Before a layer of bags drops onto its pallet, three plates press its sides straight. Design the plate; one drawing should serve all three sides.

- It is carried by three rod ends in one plane, tapped M10, at 0 and ±330 mm on a level line. The middle one is the cylinder's; the outer two, 25 mm thick, guide the plate and keep it upright.
- Push: up to 2.2 kN at the middle rod, spread by the bags over the plate's width.
- The bags lie on a sliding floor 185 mm below the rod line. The plate must not touch it.
- Bags are up to 180 mm thick.
- The pusher's rails, close by, have their underside 35 mm above the rod line. The plate stays below that level.
- The smallest layer is 1,000 × 1,000 mm, and neighbouring plates close at right angles without meeting.
- Woven bags must not snag. Dusty air.
- 90 a year.

The middle rod pushes while the bags resist over the whole width, so the plate bends about its centre. With 900 mm of width the moment is 1,100 N × 225 mm = 247 N m. A flat 8 mm sheet of this height would see about 113 MPa and hold, but its ends would bow back by about 7 mm and leave the layer's side crooked. Folding the top and bottom edges back into a channel 55 mm deep brings that down to about 20 MPa and 0.1 mm. Sheet this thick needs flanges about that deep to span the press brake's die.

The bags also resist below the rods, and tip the lower edge back. A 140 mm bag has its middle 70 mm above the floor, 115 mm below the rod line: 2,200 N × 115 mm = 253 N m, or about 127 N m at each of the two outer rods, which keep the plate upright. Round a 25 mm rod end a 5 mm sheet would then see 6 × 126,500 / (π × 25 × 5²) = about 387 MPa, and yield. The plate is therefore 8 mm thick, which brings this down to about 151 MPa.

The part is laser cut from 8 mm S235 and folded twice. Both flanges point away from the bags, so the bags meet a smooth face and rounded edges above and below. The two upright ends press into the bags too, since every layer is wider than the plate, and square cut edges there could snag the weave. They are rounded to 2 mm on the bag side before painting. Paint finishes it.

The lower edge runs 10 mm above the floor. The plate is 206 mm high, enough for a 180 mm bag. At 900 mm wide it leaves 50 mm at each corner of the smallest layer.

Three 11 mm holes on the rod line take M10 screws.

The part in CadQuery (millimetres):

```python
"""Squaring plate. The origin is at the middle rod's end, on the plate's back; Y points up and Z toward the bags."""

import cadquery as cq

BEND_RATIO = 1.5  # inside radius of a fold, in thicknesses
CLEAR = {5: 5.5, 6: 6.6, 8: 9, 10: 11, 12: 13.5, 14: 15.5, 16: 17.5, 20: 21}
BAG_Z = 2590
SQUARE_Z = 2765
SQUARE_RODS = 330
SQUARE_T = 8  # the bags resist below the rods and bend the sheet round their ends
SQUARE_HALF = 450
PUSH_LOW = 2800


def block(y0, y1, z0, z1, radius):
    """Block across the plate's whole length, its two long front edges rounded."""
    return (
        cq.Workplane("XY", origin=(0, y0, z0))
        .box(2 * SQUARE_HALF, y1 - y0, z1 - z0, centered=(True, False, False))
        .edges("|X and >Z")
        .fillet(radius)
    )


def make_squaring_plate():
    top, low = PUSH_LOW - SQUARE_Z - SQUARE_T, BAG_Z - SQUARE_Z + SQUARE_T / 2
    half = SQUARE_T / 2
    outside = block(low - half, top + half, -47, SQUARE_T, (BEND_RATIO + 1) * SQUARE_T)
    inside = block(low + half, top - half, -47, 0, BEND_RATIO * SQUARE_T)
    plate = outside.cut(inside)
    plate = plate.edges("|Y").edges(">Z").fillet(2)  # the upright ends press into the bags
    holes = (
        cq.Workplane("XY")
        .rarray(SQUARE_RODS, 1, 3, 1)
        .circle(CLEAR[10] / 2)
        .extrude(SQUARE_T)
    )
    return plate.cut(holes)


result = make_squaring_plate()
```
